- Bottom of a ball-shaped cat toy; 100,000 a year.
- Datum: ball's centre, x left, y rearward, z up, mm. Skin radius 34.6, floor z −35.6; it crosses 1 mm edges.
- Lower shell, 1.5 thick: lapped seam, 55.8° below the equator in front, 19° at the rear.
- Wheels: radius 12, axis y 10, z −23.6, x ±12.1 to ±25.1. They come down with the gearbox, whose lower flanks slope 45°.
- Gearbox screws, 2 mm, from below: x 0, y 0.7 and 19.3; 1 mm ballast webs lie under the gearbox at z −23.6.
- Roller 9 x 5.5 on a 2 x 10 pin: y −8.5, z −31.1. The ballast's nose lies over the pin at z −30.05 and takes the roller's upward load.
- Screws 2 x 20 from below at (±18.8, −5.3) and (0, 29.4), into dome bosses ending at z 8, 8 and 0. They must clamp the skins' rims.
- Sensor board: underside z −23.2, screws (±3.4, −15.8).
- Two windows, radius 6.7, 43.5° either side of ahead, 54.5° down.
- 20 N from above; 0.8 m falls.

Everything enters from above or below, so I mould the base in ABS with all walls upright and part it along the seam. No slide is needed; even the slanted windows are cut as vertical prisms.

The underside is flat at z −34, which leaves 1.6 mm over the floor for a 1 mm edge. A low swell in front leads the roller's opening over it. The pin lies in an open bed and drops in from above.

Each wheel runs in a well with 0.6 mm of clearance and a 1.2 mm wall. The inner walls are cut to a V that matches the gearbox's flanks and leads it onto its screw holes. The wells' outer rims are rounded 0.3 mm, since they leave the ball at a slant.

The long screws' heads sit in wells, deep ones in front. The rear well leaves the ball at a slant: behind the head a full wall would thin from 0.4 mm at the seat to a sharp edge 0.9 mm below. So I open that well to the rear, level with the seat and as wide as the head, whose rim still lies 0.2 mm inside the ball. Slim sleeves carry the screws on, but end 0.3 mm short of the dome's bosses. If they touched, the pull would go through the sleeves and leave the rims loose.

CAD program (build123d, mm):

```python
"""Base."""

import math
from functools import cache
from build123d import *

CENTRE_Z = 35.6
BALL_R = 34.6
SKIN = 1.5
INNER_R = BALL_R - SKIN
WALL = 1.2
DRAFT = 0.6
LEAD_IN = 0.3
RIM_LEAN = 2
SEAM_FRONT = -55.8
SEAM_ARCS = ((-15, 130.8), (-45, 117.5), (0, 109))
SEAM_BLENDS = (10, -18)
SEAM_LAP = 1.5  # degrees by which the shell's inner half reaches over the base's outer half
BASE_FLAT_Z = -34
CHIN_LATITUDE, CHIN_R, CHIN_PROUD, CHIN_BLEND = -69, 12, 1.1, 6  # a low swell that hides the roller's opening and leads it over an edge
PORT_AZIMUTH, PORT_LATITUDE = 43.5, -54.5
PORT_R = 6.7
WHEEL_R = 12
AXLE_Y, AXLE_Z = 10, WHEEL_R - CENTRE_Z
TYRE_INSIDE, TYRE_SHOULDER, TYRE_CENTRE = 12.1, 2.9, 13.8
TRACK = 2 * (TYRE_INSIDE + TYRE_SHOULDER)
TYRE_R = TYRE_SHOULDER + math.hypot(WHEEL_R - TYRE_SHOULDER, TRACK / 2 - TYRE_CENTRE)
WHEEL_GAP = 0.6
WELL_ROUND = 0.3  # on the rims of the wheel openings, where the upright wells run out of the ball at a slant
ROLLER_W = 5.5
ROLLER_Y, ROLLER_D, ROLLER_GAP = -8.5, 9, 0.35
ROLLER_PIN_D = 2
ROLLER_PIN_LONG = 10
ROLLER_Z = ROLLER_D / 2 - CENTRE_Z
WALL_EDGE = ((13.6, 5.1), (28, 14.6))
HEAD_D = 3.8
SCREW_LONG = 6
PILOT_D, CLEAR_D, BOSS_D, WELL_D = 1.65, 2.4, 4.2, 4.4
TUBE_D = WELL_D + 1.8
MAIN_SCREWS = ((-18.8, -5.3, 8), (18.8, -5.3, 8), (0, 29.4, 0))  # x, y, and the z at which the dome's boss ends
MAIN_SEAT = -13.2  # of the heads, from the bosses' ends
MAIN_GAP = 0.3  # left between sleeve and boss, so that the screws' whole pull goes through the skins' rims and clamps them
SENSOR_SCREWS = ((-3.4, -15.8), (3.4, -15.8))
FOOT_U = 9.3
CASE_OUTLINE = ((9.6, 0), (16.1, 6.5), (16.1, 22.5))
CASE_HALF = 10.4
COVER_OUT = CASE_HALF + WALL
COVER_SCREWS = ((-14, 7.3), (14, 7.3))
EAR_R = 4
BALLAST_WEB = 1
SENSOR_Z, SENSOR_T = -23.2, 1.2
MERIDIAN = Plane((0, 0, 0), x_dir=(0, -1, 0), z_dir=(-1, 0, 0))  # x forward, y up
FAR = 90


def polar(radius, angle):
    return radius * math.cos(math.radians(angle)), radius * math.sin(math.radians(angle))


def both_sides(half):
    """A closed outline from its right half."""
    return [*half, *((-x, y) for x, y in reversed(half))]


def post(d, z0, z1, draft=DRAFT):
    """A round post or core pin from its root at z0 to its tip at z1, where it is d across."""
    root = d + 2 * abs(z1 - z0) * math.tan(math.radians(draft))
    return Solid.make_cone(root / 2, d / 2, abs(z1 - z0), Plane((0, 0, z0), z_dir=(0, 0, z1 - z0)))


def pilot(z0, z1, d, draft=0.0):
    """A cored hole from its mouth at z0, where it is d across, to z1, with a lead-in."""
    with BuildPart() as hole:
        with BuildSketch(Plane((0, 0, z0), x_dir=(1, 0, 0), z_dir=(0, z0 - z1, 0))):
            deep = abs(z1 - z0)
            Polygon((0, 0), (d / 2 + LEAD_IN, 0), (d / 2, LEAD_IN), (d / 2 - (deep - LEAD_IN) * math.tan(math.radians(draft)), deep), (0, deep), align=None)
        revolve(axis=Axis.Z)
    return hole.solid()


def screw_hole(z0, z1):
    return pilot(z0, z1, PILOT_D, DRAFT)


def ball(radius):
    return Solid.make_sphere(radius).rotate(Axis.Z, 90)


def course(front, arcs, blends):
    """A closed line of tangent arcs on the ball, as turns about axes through its centre, from the front meridian round to it again."""
    poles = [Vector(0, *reversed(polar(1, tilt))) for tilt, _ in arcs]
    cos = lambda angle: math.cos(math.radians(angle))

    def touch(k, centre):
        along, across = polar(1, arcs[k][1])
        return poles[k] * along + (centre - poles[k] * centre.dot(poles[k])).normalized() * across

    axes, points = [poles[0]], [MERIDIAN.from_local_coords(polar(1, front))]
    for k, blend in enumerate(blends):
        a, b, p, q = poles[k], poles[k + 1], cos(arcs[k][1] - blend), cos(arcs[k + 1][1] - blend)
        flat = (a * (p - q * a.dot(b)) + b * (q - p * a.dot(b))) / (1 - a.dot(b) ** 2)
        centre = flat + Vector(math.sqrt(1 - flat.length**2), 0, 0)
        axes += [centre, b]
        points += [touch(k, centre), touch(k + 1, centre)]
    points.append(touch(len(arcs) - 1, Vector(0, 1, 0)))
    half = []
    for axis, p, q in zip(axes, points, points[1:]):
        p, q = p - axis * p.dot(axis), q - axis * q.dot(axis)
        turn = math.degrees(math.atan2(p.cross(q).dot(axis), p.dot(q)))
        half.append((axis * math.copysign(1, turn), abs(turn)))
    back = [(Vector(-axis.X, axis.Y, axis.Z), turn) for axis, turn in reversed(half[1:-1])]
    return half[0], [(half[0][0], 2 * half[0][1]), *half[1:-1], (half[-1][0], 2 * half[-1][1]), *back]


def led_round(profile, line, lift=0):
    """The skin that a profile in the front meridian leaves, raised by lift degrees and led round the ball along a course."""
    (axis, turn), turns = line
    profile = (MERIDIAN * profile.rotate(Axis.Z, lift)).rotate(Axis((0, 0, 0), axis), -turn)
    skin = []
    for axis, turn in turns:
        about = Axis((0, 0, 0), axis)
        skin += [Face.revolve(edge, turn, about) for edge in profile.edges()]
        profile = profile.rotate(about, turn)
    return Shell(skin)


def belt(section, line, lift=0):
    return Solid(led_round(section.face(), line, lift)).fix()


def rim_line(latitude, radius=BALL_R, out=3, within=4):
    """The ends of a line across the skin at that latitude, which leans a little from square."""
    spot, way = Vector(polar(radius, latitude)), Vector(polar(1, latitude + RIM_LEAN))
    return spot + way * out, spot - way * within


def seam_cut(side):
    """A narrow belt above (1) or below (-1) the lapped seam between lower shell and base."""
    tip = SEAM_FRONT - SEAM_LAP
    lap = [*rim_line(SEAM_FRONT, within=SKIN / 2), rim_line(tip, within=SKIN / 2)[1], rim_line(tip)[1]]
    with BuildSketch() as section:
        Polygon(*[*lap, *reversed(rim_line(SEAM_FRONT + 3 * side))][::-side], align=None)
    return belt(section.sketch, SEAM_LINE)


def keep_end(builder, end):
    """Keeps the lowest (0) or highest (-1) of the solids that a cut has left."""
    add(builder.solids().sort_by(Axis.Z)[end], mode=Mode.REPLACE)


SEAM_LINE = course(SEAM_FRONT, SEAM_ARCS, SEAM_BLENDS)
PORTS = [Rot(0, 0, side * PORT_AZIMUTH) for side in (-1, 1)]
PORT_PLANE = math.sqrt(BALL_R**2 - PORT_R**2)


def port_prism(grow=0.0, longer=0.0):
    """The upright prism through a port's rim, so that the port needs no slide."""
    with BuildPart() as prism:
        with BuildSketch(Plane.XY.offset(-FAR / 2)):
            with Locations((0, -polar(PORT_PLANE, PORT_LATITUDE)[0])):
                Ellipse(PORT_R + grow, -polar(PORT_R, PORT_LATITUDE)[1] + grow + longer)
        extrude(amount=FAR / 2 - 16)
    return prism.part


def main_tube(grow=0.0):
    """The well for a main screw's head, and above it the slim sleeve that carries the screw up to the dome's boss"""
    return [post(TUBE_D + grow, -FAR / 2, MAIN_SEAT + WALL), post(BOSS_D + grow, MAIN_SEAT, -MAIN_GAP)]


def wheel_way(wall=0.0):
    """The upright well of the wheel on +x, which widens upward; with a wall, its outside, which narrows"""
    with BuildPart() as way:
        with BuildSketch(Plane((0, AXLE_Y, AXLE_Z)), mode=Mode.PRIVATE) as plan:
            with Locations((TYRE_CENTRE, 0)):
                Circle(TYRE_R + WHEEL_GAP + wall)
            with Locations((TYRE_INSIDE - WHEEL_GAP - wall, 0)):
                Rectangle(FAR, FAR, align=(Align.MIN, Align.CENTER), mode=Mode.INTERSECT)
            fillet(plan.vertices().group_by(Axis.X)[0], 1.5 + wall)
        draft = DRAFT if wall else -DRAFT
        extrude(plan.sketch, amount=WHEEL_R + 4, taper=draft)
        extrude(plan.sketch, amount=-WHEEL_R, taper=-draft)
    return way.part


def roller_way(wall=0.0):
    """The opening for the nose roller, up to the top of its pin; with a wall, its frame"""
    with BuildPart() as way:
        with BuildSketch(Plane((0, ROLLER_Y, ROLLER_TOP))):
            RectangleRounded(ROLLER_W + 2 * (ROLLER_GAP + wall), ROLLER_D + 2 * (ROLLER_GAP + wall), 0.5 + wall)
        extrude(amount=-5, taper=-DRAFT if wall else DRAFT)
    return way.part


FEET = [(0, AXLE_Y + side * FOOT_U) for side in (-1, 1)]
FOOT_TOP = AXLE_Z - BALLAST_WEB
ROLLER_TOP = ROLLER_Z + ROLLER_PIN_D / 2
ROLLER_ROOF = ROLLER_Z + ROLLER_D / 2 + ROLLER_GAP


def chinned_ball():
    with BuildPart() as body:
        with BuildSketch(Plane((0, 0, 0), x_dir=MERIDIAN.from_local_coords(polar(1, CHIN_LATITUDE)), z_dir=MERIDIAN.z_dir)) as section:
            Circle(BALL_R)
            with Locations((BALL_R + CHIN_PROUD - CHIN_R, 0)):
                Circle(CHIN_R)
            split(bisect_by=Plane.XZ)
            fillet(section.vertices().sort_by(Axis.Y)[0], CHIN_BLEND)
        revolve(axis=Axis((0, 0, 0), MERIDIAN.from_local_coords(polar(1, CHIN_LATITUDE))))
    return body.part


@cache
def make_base():
    with BuildPart() as well:
        add(wheel_way(WALL))
        with BuildSketch(Plane.XZ.offset(-AXLE_Y)):
            with Locations((0, AXLE_Z)):
                Polygon((0, WALL_EDGE[0][1]), *WALL_EDGE, (WALL_EDGE[1][0], FAR), (0, FAR), align=None)
        extrude(amount=BALL_R, both=True, mode=Mode.SUBTRACT)
        # The inner wall is a V-shaped cradle, which leads the gearbox onto its screw holes.
        with BuildSketch(Plane((0, AXLE_Y, AXLE_Z), x_dir=(0, 1, 0), z_dir=(1, 0, 0))):
            add(case_outline())
            Circle(EAR_R + 0.2)
        extrude(amount=COVER_OUT + 0.2, mode=Mode.SUBTRACT)
    with BuildPart() as fittings:
        add([well.part, mirror(well.part, Plane.YZ, mode=Mode.PRIVATE)])
        with Locations(*MAIN_SCREWS):
            add(main_tube())
        with Locations(*FEET):
            add(post(TUBE_D, -BALL_R, FOOT_TOP))
        with Locations(*SENSOR_SCREWS):
            add(post(BOSS_D, -BALL_R, SENSOR_Z))
        # The roller's frame, the bed of its pin, and a wall that shuts the front of its tunnel in the ballast
        add(roller_way(1))
        with BuildSketch(Plane((0, ROLLER_Y, ROLLER_TOP))):
            RectangleRounded(ROLLER_PIN_LONG + 2.3, ROLLER_PIN_D + 2.1, 1)
        extrude(amount=-5, taper=-DRAFT)
        with BuildSketch(Plane((0, ROLLER_Y - ROLLER_D / 2 - ROLLER_GAP - 0.1, ROLLER_ROOF + 0.5))):
            Rectangle(2 * SENSOR_SCREWS[1][0], 1, align=(Align.CENTER, Align.MAX))
        extrude(amount=-8, taper=-DRAFT)
        add(ball(BALL_R - SKIN / 3), mode=Mode.INTERSECT)
    with BuildPart() as room:
        add(ball(INNER_R))
        split(bisect_by=Plane.XY.offset(BASE_FLAT_Z + SKIN))
    with BuildPart() as base:
        add(chinned_ball())
        split(bisect_by=Plane.XY.offset(BASE_FLAT_Z))
        add(room.part, mode=Mode.SUBTRACT)
        add(seam_cut(1), mode=Mode.SUBTRACT)
        keep_end(base, 0)
        add(split(fittings.part, Plane.XY.offset(BASE_FLAT_Z + SKIN / 2), mode=Mode.PRIVATE))
        add([wheel_way(), mirror(wheel_way(), Plane.YZ, mode=Mode.PRIVATE)], mode=Mode.SUBTRACT)
        fillet(base.edges(Select.NEW).filter_by(lambda edge: (edge @ 0.5).length > BALL_R - 0.1), WELL_ROUND)
        add(roller_way(), mode=Mode.SUBTRACT)
        with Locations(*PORTS):
            add(port_prism(), mode=Mode.SUBTRACT)
        with Locations(*MAIN_SCREWS):
            add([post(WELL_D, -FAR / 2, MAIN_SEAT), post(CLEAR_D - 0.1, MAIN_SEAT, 0)], mode=Mode.SUBTRACT)
        # The rear well is open behind, where its wall would thin to a sharp lip.
        with BuildSketch(Plane(MAIN_SCREWS[-1]).offset(MAIN_SEAT)):
            Rectangle(HEAD_D, WELL_D, align=(Align.CENTER, Align.MIN))
        extrude(amount=-8, taper=-DRAFT, mode=Mode.SUBTRACT)
        with Locations(*FEET):
            add([post(WELL_D, -BALL_R, FOOT_TOP - WALL), post(CLEAR_D, FOOT_TOP - WALL, FOOT_TOP)], mode=Mode.SUBTRACT)
        with Locations(*SENSOR_SCREWS):
            add(screw_hole(SENSOR_Z, SENSOR_Z + SENSOR_T - SCREW_LONG - 0.7), mode=Mode.SUBTRACT)
        with BuildSketch(Plane.YZ):
            with Locations((ROLLER_Y, ROLLER_Z - ROLLER_PIN_D / 2)):
                SlotOverall(2 * ROLLER_PIN_D, ROLLER_PIN_D + 0.08, rotation=90, align=(Align.MIN, Align.CENTER))
        extrude(amount=ROLLER_PIN_LONG / 2 + 0.2, both=True, mode=Mode.SUBTRACT)
        # The skin is eased where it passes the heads of the rear screws in the gearbox's sides
        for side in (-1, 1):
            with Locations((side * COVER_OUT, AXLE_Y + COVER_SCREWS[1][0], AXLE_Z + COVER_SCREWS[1][1])):
                Sphere(HEAD_D / 2 + 0.5, mode=Mode.SUBTRACT)
    return base.part


def case_outline(inset=0.0):
    with BuildSketch() as outline:
        Polygon(*both_sides(CASE_OUTLINE), align=None)
        fillet(outline.vertices().group_by(Axis.Y)[-1], 7)
        fillet(outline.vertices().filter_by_position(Axis.Y, CASE_OUTLINE[1][1] - 1, CASE_OUTLINE[1][1] + 1), 3)
        if inset:
            offset(amount=-inset, kind=Kind.INTERSECTION)
    return outline.sketch


result = make_base()
```
